- Anchor for a track-tensioning screw, on the side of a mower's undercarriage beam.
- The beam's cheek is upright steel plate, 4 mm thick and 70 mm high.
- The screw is an M10 threaded rod, parallel to the cheek, with its axis 11 mm from the cheek's face. A nut (16 mm across flats) bears on each side of the part, so that the rod can be set and locked.
- Force along the rod: 2 kN. That is half of what the front wheel takes when the track pulls at its peak in reverse, with an allowance for tension at rest.
- The track's edge is 28 mm out from the cheek; nothing may stand beyond it.
- 1,200 a year, for use in mud and gravel.

The rod pushes on the part 11 mm away from the cheek, so the part is a short bracket bent at its root: 2,000 N × 11 mm = 22 N m. In 8 mm S235, 36 mm high at the root but welded over only 20 mm of that, for the nuts' sake, the section modulus is 20 × 8² / 6 = 213 mm³ and the stress 103 MPa, under half of the 235 MPa at which the steel yields. The tall root also spreads the weld over the 4 mm cheek.

A flat laser-cut piece is enough, because the nuts bear on its two faces and the rod passes through an 11 mm hole. The hole's centre lies 11 mm from the welded edge, which leaves a nut's corners just under 2 mm from the cheek. That clears the cheek but not a weld along the whole root: a 4 mm fillet covers 4 mm of each face, about 2 mm too much for the nuts to turn and seat. The fillets therefore leave the middle 16 mm of both faces bare, and run round the top and bottom ends and 10 mm along each face from there. Their nearest points then lie √(7² + 8²) = 10.6 mm from the rod's axis, and the nuts' corners turn at 9.2 mm. The model below has only the plate; a comment in it gives the welds. With a 2.8 mm throat, those 20 mm on each face carry 22,000 / 8 = 2,750 N from the bending, or 49 MPa, and 18 MPa from the rod's direct force.

Outward the plate narrows to 26 mm and ends 25 mm from the cheek, 3 mm inside the track's edge. Its outer corners have 8 mm radii.

The part in FreeCAD (millimetres):

```python
"""Tension lug."""

import FreeCAD as App
import Part
from FreeCAD import Vector

CLEARANCE = {4: 4.5, 5: 5.5, 6: 6.6, 8: 9, 10: 11, 12: 13}  # screw holes
TENSION_ROD_OUT = 11
TENSION_LUG_T = 8

# 4 mm fillets round both ends of the root and 10 along each face; the middle 16 of both faces stays bare for the nuts
points = [(0, -18), (TENSION_ROD_OUT + 14, -13), (TENSION_ROD_OUT + 14, 13), (0, 18)]
outline = Part.makePolygon([Vector(x, -TENSION_LUG_T / 2, z) for x, z in points + points[:1]])
part = Part.Face(outline).extrude(Vector(0, TENSION_LUG_T, 0))

# the two outer corners, along Y
corners = [e for e in part.Edges
           if abs(e.CenterOfMass.x - (TENSION_ROD_OUT + 14)) < 0.01 and abs(e.CenterOfMass.y) < 0.01]
part = part.makeFillet(8, corners)

hole = Part.makeCylinder(CLEARANCE[10] / 2, 60, Vector(TENSION_ROD_OUT, -30, 0), Vector(0, 1, 0))
result = part.cut(hole)
Part.show(result)
```
